At the rear of a robot's elbow, three servo motors drive three nested shafts through spur gears, and this part closes the gear room and carries the motors. The housing offers a flat ring of 348 mm round a 304.2 mm bore. The motor axes lie 100 mm from the centre, one straight below and two 30° above level on either side; each motor weighs 18 kg, gives 50 N m at peak, and has a 130 mm flange with a 110 mm pilot and four M8 screws on a 145 mm circle. Their 77.5 mm pinions go in with them. The innermost shaft ends at the centre in a 42 × 12 mm ball bearing that begins 4 mm behind the housing's face, with a 1 mm shim behind it. Grease must stay in. 300 a year.

Gear centres decide this part: all three motor seats must lie true to one another and to the spigot. A stiff plate of cast iron, 25 mm thick, holds them, and the three seats are bored in one set-up. It is sand-cast flat, with the openings already in it.

The spigot is 303.96 mm across and 6 mm high. Each motor seat is 110.1 mm, 8 mm deep, round an opening of about 86 mm that lets the pinion through. The centre pocket is 13.1 mm deep: 12 for the bearing, 1 for the shim and 0.1 for end play.

The motors' corners reach out nearly to the cover's edge, so the nine M10 screws stand in three groups of three between them. An O-ring groove lies inside the screws. There is a threaded grease port and an earth thread. With its motors the cover weighs about 70 kg, so an ear with a hole of 24.5 mm at its narrowest takes a hook. The weight lies about 100 mm behind the ear, though, and on that hook alone the cover would tip by some 25° as it leaves the housing: a second sling, round the two upper motors 150 mm from the plate, must hold it level.

The model, in CadQuery:

```python
"""Gear cover, where it sits in the robot's elbow: x points forward along the shafts and z up. The housing's face lies at x = -365, and the shafts' axis, which is the forearm's, at y = 0, z = 250."""

import math
import cadquery as cq

FOREARM_Z = 250
STOCK, DRAFT, LEAD_IN = 4, 1.5, 1
SLIP = 0.04
PITCH = {6: 1, 8: 1.25}
CLEAR = {10: 11}
SEAT_PLAY = 0.02  # a sliding ring's play (g6, H7)
B6004_D, B6004_W = 42, 12
CORD, GROOVE = 3, (4.2, 2.3)  # O-rings: squeezed 23%, the groove 73% full
COVER_RING = 310
SPIGOT_H = 6
MOTOR_PILOT, MOTOR_BOLT_R, MOTOR_M = 110, 72.5, 8
WRIST_MODULE = 2.5
WRIST_PINION = 29
WRIST_WHEEL = 51
WRIST_CENTRES = WRIST_MODULE * (WRIST_PINION + WRIST_WHEEL) / 2
SHIM_T = 1  # picked in steps of 0.05 to set the drive shafts' end play
GEAR_FACE_X = -365
GEAR_COVER_T = 25
WRIST_MOTOR_ANGLES = {"J4": 90, "J5": 330, "J6": 210}
COVER_R, COVER_BOLT_R, GEAR_ROOM = 184, 166, 296
J6_REAR = -381
STACK_FLOAT = 0.1


def polar(r, angle):
    return r * math.cos(math.radians(angle)), r * math.sin(math.radians(angle))


def along(x, way=1):
    """A plane across the forearm's axis."""
    return cq.Plane(origin=(x, 0, FOREARM_Z), xDir=(0, 1, 0), normal=(way, 0, 0))


def filled(corners):
    """A half section closed along its axis."""
    return [(0, corners[0][1]), *corners, (0, corners[-1][1])]


def spun(plane, corners, points=((0, 0),)):
    """The half section (r, z) revolved about the plane's z, at each of the points."""
    solid = cq.Workplane("XZ").polyline(corners).close().revolve(360, (0, 0, 0), (0, 1, 0)).val()
    return cq.Workplane(plane).pushPoints(points).eachpoint(lambda loc: solid.moved(loc), True)


def bore(plane, d, depth, points=((0, 0),)):
    """A bore with its lead-in."""
    r = d / 2
    return spun(plane, filled([(r, -depth), (r, -LEAD_IN), (r + LEAD_IN, 0)]), points)


def tapped(plane, d, depth, points):
    """Holes that are tapped blind."""
    core, drilled = (d - PITCH[d]) / 2, depth + 3 * PITCH[d]
    point = core * math.tan(math.radians(31))
    return spun(plane, [(0, -drilled - point), (core, -drilled), (core, -depth), (d / 2, -depth), (d / 2, 0), (0, 0)], points)


FACE = along(GEAR_FACE_X)
OUTSIDE = along(GEAR_FACE_X - GEAR_COVER_T, -1)
COVER_BOLTS = [polar(COVER_BOLT_R, a + 60 + b) for a in WRIST_MOTOR_ANGLES.values() for b in (-22, 0, 22)]
GEAR_COVER_MOTORS = [polar(WRIST_CENTRES, angle) for angle in WRIST_MOTOR_ANGLES.values()]
MOTOR_BOLTS = [(x + dx, y + dy) for x, y in GEAR_COVER_MOTORS for dx, dy in (polar(MOTOR_BOLT_R, 45 + 90 * k) for k in range(4))]
COVER_EARTH, COVER_PORT, COVER_BEARING = polar(135, 150), polar(130, 270), along(J6_REAR + B6004_W)

# The casting: a drum with its lifting lug, and the motors' cored openings
lug = (
    cq.Workplane(along(GEAR_FACE_X - 3, -1))
    .placeSketch(cq.Sketch().polygon([(-70, -160), (70, -160), (0, -268), (-70, -160)]).vertices("<Y").fillet(32))
    .extrude(19, taper=DRAFT)
    .faces("<X").edges().fillet(3)
)
casting = (
    spun(FACE, filled([
        (COVER_R - 7, -GEAR_COVER_T - STOCK), (COVER_R, -3), (COVER_R - 0.5, STOCK), (157, STOCK),
        (156, SPIGOT_H + STOCK), (146, SPIGOT_H + STOCK), (144, -2),
    ]))
    .union(lug)
    .cut(spun(FACE, filled([(14, -GEAR_COVER_T), (12, 0)]), [(0, 208)]))
    .cut(spun(OUTSIDE, filled([(44, -40), (43, 3 - GEAR_COVER_T), (44, STOCK)]), GEAR_COVER_MOTORS))
)

# The housing's side: spigot, O-ring groove and bearing seat
spigot_r = (GEAR_ROOM + 8 - SLIP) / 2
groove_r = (COVER_RING + CORD) / 2
cover = (
    casting
    .cut(spun(FACE, [
        (spigot_r, 0), (COVER_R + 3, 0), (COVER_R + 3, SPIGOT_H + 14), (0, SPIGOT_H + 14),
        (0, SPIGOT_H), (spigot_r - LEAD_IN, SPIGOT_H), (spigot_r, SPIGOT_H - LEAD_IN),
    ]))
    .cut(cq.Workplane(FACE).circle(groove_r + GROOVE[0] / 2).circle(groove_r - GROOVE[0] / 2).extrude(-GROOVE[1]))
    .cut(cq.Workplane(COVER_BEARING).circle(25).extrude(3))
    .cut(bore(COVER_BEARING, B6004_D + SEAT_PLAY, B6004_W + SHIM_T + STACK_FLOAT))
)

# The motors' side
result = (
    cover
    .cut(cq.Workplane(OUTSIDE).circle(COVER_R + 3).extrude(6))
    .cut(cq.Workplane(OUTSIDE).pushPoints(COVER_BOLTS).circle(CLEAR[10] / 2).extrude(-GEAR_COVER_T))
    .cut(cq.Workplane(OUTSIDE).pushPoints([COVER_PORT]).circle(6).extrude(-GEAR_COVER_T))
    .cut(tapped(OUTSIDE, 6, 13, [COVER_EARTH]))
    .cut(bore(OUTSIDE, MOTOR_PILOT + 0.1, 8, GEAR_COVER_MOTORS))  # with play beyond the mill's scatter
    .cut(tapped(OUTSIDE, MOTOR_M, 14, MOTOR_BOLTS))
)
```
